The sliding member of a telescopic window stay hangs from a bracket on the caravan's wall. Distances are along it from the wall pivot's axis.

- Pivot: a 3 mm rivet in a slot 8.7 mm wide. The bracket's hood is 6.6 mm above the pivot, and this piece swings 83° under it.
- It slides in an acetal bush with an 8.24 mm bore. The bush's lower end is at 31 mm when the window is shut and travels 98 mm to full opening.
- There it must be stopped by a slider, 4 mm long, fixed to this piece's lower end by an M3 x 12 screw.
- A plastic pad clamps it anywhere on its travel with up to 1,000 N, to hold 150 N lengthwise.
- It is handled, rained on and slid without grease.
- 20,000 a year.

Full opening sets the length. The bush's lower end is then at 31 + 98 = 129 mm, so the rod ends there and carries the slider beyond it. With 5 mm above the pivot it is 134 mm long.

I use solid 6061 bar, 7.94 mm as stocked, which runs in the bush with 0.3 mm of play. Solid bar does not dent under the pad and has room for a thread. It stands the weather, and runs in acetal without grease. It is sawn, turned at the ends and drilled.

The upper end is rounded to R2.5. Its farthest point is then 5.4 mm from the pivot, so it turns under the 6.6 mm hood. The cross hole is 3.1 mm for the rivet, which bears with about 6 MPa at 150 N.

The lower end is tapped M3, 10 mm deep in a 12 mm hole. The screw has 8 mm left beyond the slider, so it can't bottom.

The part in FreeCAD (millimetres):

```python
"""Stay rod. z runs up from its lower end; the wall pivot's axis is at z = 129."""

import FreeCAD as App
import Part
from FreeCAD import Vector

STAY_L = 202
STROKE = 98
ROD_HOLE = 3.1
ROD_D = 7.938
TUBE_FROM = 12
TUBE_L = 176
FLANGE_T = 1
ROD_END, ROD_ROUND = 5, 2.5
BUSH_L = 18
SLIDER_SCREW, TAP_L, TAP_DRILL, TAP_DRILL_L = 3, 10, 2.5, 12
TUBE_END = TUBE_FROM + TUBE_L
ROD_FROM = TUBE_END + FLANGE_T - BUSH_L - STROKE
ROD_L = STAY_L + ROD_END - ROD_FROM

rod = Part.makeCylinder(ROD_D / 2, ROD_L)
top_edges = [e for e in rod.Edges if e.CenterOfMass.z > ROD_L - 1]
rod = rod.makeFillet(ROD_ROUND, top_edges)
rod = rod.cut(Part.makeCylinder(SLIDER_SCREW / 2, TAP_L))
rod = rod.cut(Part.makeCylinder(TAP_DRILL / 2, TAP_DRILL_L))
rod = rod.cut(
    Part.makeCylinder(
        ROD_HOLE / 2, 2 * ROD_D, Vector(-ROD_D, 0, ROD_L - ROD_END), Vector(1, 0, 0)
    )
)

result = rod
Part.show(result)
```
